- Closes the underside of a small truck's two-axle drive and keeps grit out. One per truck, 150 a year.
- Datum: centre of the split plane, which holds the axles; x left, y aft, z up, mm. The floor is at z −20; stay 6 clear of it.
- Drive case above: 57 x 75 outline; spigots 4.8 across and 1.5 long at (±10, ±33.5), each with a pilot for a 2 x 8 screw. Printed spacing scatters by up to 0.4.
- Axles at y ±24: 10 mm journals, x ±22 to ±28.5. Gears 23.4 across, x 15.5 to 21.2 at y −24 and mirrored at y 24.
- Gearmotors 12 wide, 10 high: x 11 to −13 at y −7, and x −11 to 13 at y 7. Beyond these, two terminals (3 long, 4 to each side of the shaft) and a bearing (5 across, 1 long) stand out behind, and a boss (4 across, 0.8 long) in front. Pinions 14.6 across, x ±13.5 to ±21.2.
- Load: 2.8 N of tooth force per axle; wheel loads press upward, into the case.

Since the wheels push the axles up into the case, this half mainly holds gear forces and shields the drive. PETG filament printing is enough. It prints floor down, so all half bores and motor seats open upward without support.

The underside is at z −13.5, 6.5 mm above the road. With a 1.2 mm floor that leaves 0.6 mm under the gear teeth. The half bores are 10.3 mm for running clearance and 6.5 mm long.

Four tight spigot seats would fight the print scatter. One is round at 5.0 mm, one is a 5.0 x 5.8 mm slot along the truck, and two are 5.8 mm and stand free. The first two line up the half bores.

Screw heads sink into 4.5 mm wells, with 2 mm of plastic between head and spigot. Two thin steps at each well's end let its screw hole start on bridges.

The model, in FreeCAD:

```python
"""Drive cover, placed as in the truck: the nose is at y = 0 and the floor at z = 0, so the brief's datum lies at (0, 227, 20)."""

import math
import FreeCAD as App
import Part
from FreeCAD import Vector

SIDES = (1, -1)
UP = Vector(0, 0, 1)
DOWN = Vector(0, 0, -1)
PUSH = 0.2
RUN = 0.3
HEAD_ROOM = 4.5
FLOAT, WIDE_CLEAR = 0.8, 2.6  # extra room where pegs stand far apart, and the holes for their screws (ISO 273 coarse)
WALL, THIN = 1.6, 1.2
AXLE_Z, FRONT_AXLE, WHEELBASE, TANDEM = 20, 53, 150, 48
REAR_AXLES = (FRONT_AXLE + WHEELBASE, FRONT_AXLE + WHEELBASE + TANDEM)
BOGIE = sum(REAR_AXLES) / 2
MODULE = 1
PINION_TEETH = 12
GEAR_TEETH = 22
SHIFT = 0.3
CENTRES = MODULE * (PINION_TEETH + GEAR_TEETH) / 2
JOURNAL = 10
BEARING_X = 22
MOTOR_X = 11
PINION_X = 13.5
MOTORS = [(1, REAR_AXLES[0] + CENTRES), (-1, REAR_AXLES[1] - CENTRES)]  # the way each points, and its y
CASE_X, CASE_Y, CASE_Z, CASE_CORNER = 28.5, 37.5, 13.5, 6  # half sizes of the bogie, which case and cover make
COVER_SCREW, COVER_SPIGOT, COVER_SPIGOT_D = (10, 33.5), 1.5, 4.8
COVER_SCREWS = [(s * COVER_SCREW[0], BOGIE + e * COVER_SCREW[1]) for s in (1, -1) for e in (-1, 1)]
MOTOR_W = 12
MOTOR_H = 10
GEARBOX_L = 9
CAN_L = 15
TERMINAL_ROOM = 3  # above and below the motor's axis


def block(x0, x1, y0, y1, z0, z1):
    corner = Vector(min(x0, x1), min(y0, y1), min(z0, z1))
    return Part.makeBox(abs(x1 - x0), abs(y1 - y0), abs(z1 - z0), corner)


def hole(at, way, d, depth, lead=0.0):
    tool = Part.makeCylinder(d / 2, depth)
    if lead:
        tool = tool.fuse(Part.makeCone(d / 2 + lead, d / 2, lead))
    # the seam of a level hole lies on top, in the open half
    tool.Placement = App.Placement(at, App.Rotation(Vector(1, 0, 1), Vector(0, 0, 0), way, "ZXY"))
    return tool


def slot(at, d, depth, longer=FLOAT):
    """Seat for the second of two pegs: it is longer along the line between them, and only keeps the piece from turning."""
    r, h = d / 2, longer / 2
    a, b = at + Vector(r, -h, 0), at + Vector(r, h, 0)
    c, e = at + Vector(-r, h, 0), at + Vector(-r, -h, 0)
    edges = [
        Part.LineSegment(a, b).toShape(),
        Part.Arc(b, at + Vector(0, h + r, 0), c).toShape(),
        Part.LineSegment(c, e).toShape(),
        Part.Arc(e, at + Vector(0, -h - r, 0), a).toShape(),
    ]
    return Part.Face(Part.Wire(edges)).extrude(DOWN * depth)


def bridged_roof(at, span, d):
    """Two steps above a counterbore that opens to the bed: the screw hole starts on bridges, without support."""
    x, y, z = at
    low = block(x - d / 2, x + d / 2, y - span / 2, y + span / 2, z, z + 0.2)
    high = block(x - d / 2, x + d / 2, y - d / 2, y + d / 2, z, z + 0.4)
    return low, high


def along_x(points, x0, x1):
    """Extrudes a side view, drawn in (y, z)."""
    corners = [Vector(x0, y, z) for y, z in points]
    return Part.Face(Part.makePolygon(corners + corners[:1])).extrude(Vector(x1 - x0, 0, 0))


def motor_saddles(body, way, y, z):
    """Two saddles from the axle plane to height z, with the seat of an N20 gearmotor in them."""
    front, back, half = MOTOR_X + 0.1, MOTOR_X - GEARBOX_L - CAN_L - 0.1, MOTOR_W / 2 + 0.1
    for x0, x1 in ((front - WALL, front + 1.8), (back - WALL, back + 2)):
        body = body.fuse(block(way * x0, way * x1, y - half - WALL, y + half + WALL, AXLE_Z, z))
    body = body.removeSplitter()
    body = body.cut(block(way * back, way * front, y - half, y + half,
                          AXLE_Z - MOTOR_H / 2 - 0.05, AXLE_Z + MOTOR_H / 2 + 0.05))
    body = body.cut(block(way * (back - WALL), way * back, y - half, y + half,
                          AXLE_Z - TERMINAL_ROOM, AXLE_Z + TERMINAL_ROOM))  # terminals
    return body.cut(hole(Vector(way * front, y, AXLE_Z), Vector(way, 0, 0), 4.6, 1.8))  # the shaft's boss


def bogie_half(e):
    """What case (e = 1) and cover (e = -1) share: a tray with half bearings, motor seats and blocks for the screws."""
    def side_view(inset):
        y, z, corner = CASE_Y - inset, CASE_Z - inset, CASE_CORNER - inset * (2 - math.sqrt(2))
        half = [(y, 0), (y, z - corner), (y - corner, z)]
        return [(BOGIE + u, AXLE_Z + e * v) for u, v in half + [(-u, v) for u, v in reversed(half)]]

    floor = AXLE_Z + e * (CASE_Z - THIN)
    envelope = along_x(side_view(0), -CASE_X, CASE_X)
    body = envelope.cut(along_x(side_view(THIN), WALL - CASE_X, CASE_X - WALL))
    for s in SIDES:  # bearings, and between them the block that keeps a pinion on its shaft
        for y, half in [(y, 7.5) for y in REAR_AXLES] + [(BOGIE, 11)]:
            body = body.fuse(block(s * BEARING_X, s * CASE_X, y - half, y + half, AXLE_Z, floor))
    for x, y in COVER_SCREWS:
        body = body.fuse(block(x - 3.9, x + 3.9, y - 3.9, y + 3.9, AXLE_Z, floor))
    body = body.removeSplitter()
    body = body.common(envelope)  # trims the blocks to the sloping ends
    for way, y in MOTORS:
        body = motor_saddles(body, way, y, floor)
    start, room = PINION_X - 0.6, MODULE * (PINION_TEETH + 2 + 2 * SHIFT) + 1.4
    for way, y in MOTORS:  # room for each pinion, opened into the notch for the other motor's terminals
        body = body.cut(hole(Vector(way * start, y, AXLE_Z), Vector(way, 0, 0), room, BEARING_X - start))
        body = body.cut(block(way * start, way * BEARING_X, y, y + way * room / 2,
                              AXLE_Z - TERMINAL_ROOM, AXLE_Z + TERMINAL_ROOM))
    for y in REAR_AXLES:
        for s in SIDES:
            body = body.cut(hole(Vector(s * BEARING_X, y, AXLE_Z), Vector(s, 0, 0),
                                 JOURNAL + RUN, CASE_X - BEARING_X, 0.3))
    return body.removeSplitter()


bottom, seat = AXLE_Z - CASE_Z, AXLE_Z - COVER_SPIGOT - 2
front, rear, *others = (Vector(x, y, AXLE_Z) for x, y in COVER_SCREWS)
cover = bogie_half(-1)
# a round seat and a slot line up the half bearings; the other two spigots stand free
cover = cover.cut(hole(front, DOWN, COVER_SPIGOT_D + PUSH, COVER_SPIGOT))
cover = cover.cut(slot(rear, COVER_SPIGOT_D + PUSH, COVER_SPIGOT))
for at in others:
    cover = cover.cut(hole(at, DOWN, COVER_SPIGOT_D + PUSH + FLOAT, COVER_SPIGOT))
for x, y in COVER_SCREWS:
    cover = cover.cut(hole(Vector(x, y, bottom), UP, HEAD_ROOM, seat - bottom))
    cover = cover.cut(hole(Vector(x, y, bottom), UP, WIDE_CLEAR, CASE_Z))
    for step in bridged_roof((x, y, seat), HEAD_ROOM - 0.9, WIDE_CLEAR):
        cover = cover.cut(step)

result = cover.removeSplitter()
Part.show(result)
```
